- Lower end of a gas-tight housing at line voltage, in an outdoor breaker pole. Datum: its joint face, z = 0.
- Below: a terminal with a spigot 225.9 mm in diameter and 14 mm high. The spigot carries an O-ring of 5.3 mm cord at z = 8.
- Ten M10 bolts come up through the terminal on a 248 mm circle, and reach z = 17.
- Above: an aluminium 5083 sleeve, 274 mm outside with a 6 mm wall, begins at z = 25.
- A transformer block of 220 mm diameter passes through.
- Gas: 0.45 MPa gauge, at most 0.9 MPa. Line pull adds a bending moment of 735 Nm.
- The phase current of 1,600 A flows inside.
- Rain and sun. 900 a year.

At 0.9 MPa the gas lifts with 0.9 x 40,100 mm² = 36 kN, or 3.6 kN a bolt; bending adds about 1.2 kN to the worst one. Aluminium carries that, welds to the sleeve and isn't heated by the phase's field. 900 rings a year justify a gravity die, in A356, turned all over.

The ring is 274 mm outside and 25 mm thick. Its ten M10 holes are blind, 20 mm deep, so no thread leads into the gas. They are tapped after welding, which would pull them out of place. Joint face and bore are turned to size after it too, from 1 mm of stock, as the bore has only 0.1 mm of play on the spigot.

The 226 mm bore seals on the O-ring. Its mouth opens to 229.6 mm and narrows over 5 mm, so the ring is led in before it reaches its sealing place at 8 mm. An 8 mm lip of 261.6 mm diameter centres the sleeve and backs the weld.

CAD program (FreeCAD, mm):

```python
"""Housing foot."""

import math
import FreeCAD as App
import Part
from FreeCAD import Vector


def polar(radius, angle):
    return radius * math.cos(math.radians(angle)), radius * math.sin(math.radians(angle))


def circle_of(diameter, count, start=0):
    return [polar(diameter / 2, start + 360 * k / count) for k in range(count)]


EDGE = 0.5  # chamfer on machined edges
RIBS = 10
FLANGE_BOLTS = circle_of(248, RIBS)
HOUSING_D = 274
HOUSING_T = 6
HOUSING_RING = 25
HOUSING_BORE = 226
HOUSING_LIP = 8
HOUSING_LEAD = (1.8, 5)  # 20 degrees, wider than the fitted O-ring


def outline(*points):
    """A closed outline through (u, v) or (u, v, corner radius); a negative radius is a chamfer."""
    spots = [Vector(p[0], 0, p[1]) for p in points]
    edges = []
    first = last = None
    for i, spot in enumerate(spots):
        radius = points[i][2] if len(points[i]) > 2 else 0
        before = (spots[i - 1] - spot).normalize()
        after = (spots[(i + 1) % len(spots)] - spot).normalize()
        half = before.getAngle(after) / 2
        setback = radius / math.tan(half) if radius > 0 else -radius
        start, end = spot + before * setback, spot + after * setback
        if last is None:
            first = start
        else:
            edges.append(Part.makeLine(last, start))
        if radius > 0:
            middle = spot + (before + after).normalize() * (radius / math.sin(half) - radius)
            edges.append(Part.Arc(start, middle, end).toShape())
        elif radius < 0:
            edges.append(Part.makeLine(start, end))
        last = end
    edges.append(Part.makeLine(last, first))
    return Part.Face(Part.Wire(edges))


def turn(*points):
    """Revolves a half section of (radius, z) or (radius, z, corner radius) about z."""
    return outline(*points).revolve(Vector(0, 0, 0), Vector(0, 0, 1), 360)


bore = HOUSING_BORE

rim, lip, top = HOUSING_D / 2, HOUSING_D / 2 - HOUSING_T - 0.2, HOUSING_RING + HOUSING_LIP
end = turn((bore / 2 + HOUSING_LEAD[0], 0), (rim, 0), (rim, HOUSING_RING), (lip, HOUSING_RING), (lip, top, -1.5), (HOUSING_BORE / 2 + 2, top),
           (HOUSING_BORE / 2 + 2, HOUSING_RING, 1), (bore / 2, HOUSING_RING, -EDGE), (bore / 2, HOUSING_LEAD[1]))
end = end.cut([Part.makeCylinder(10 / 2, 20, Vector(x, y, 0)) for x, y in FLANGE_BOLTS])

result = end
Part.show(result)
```
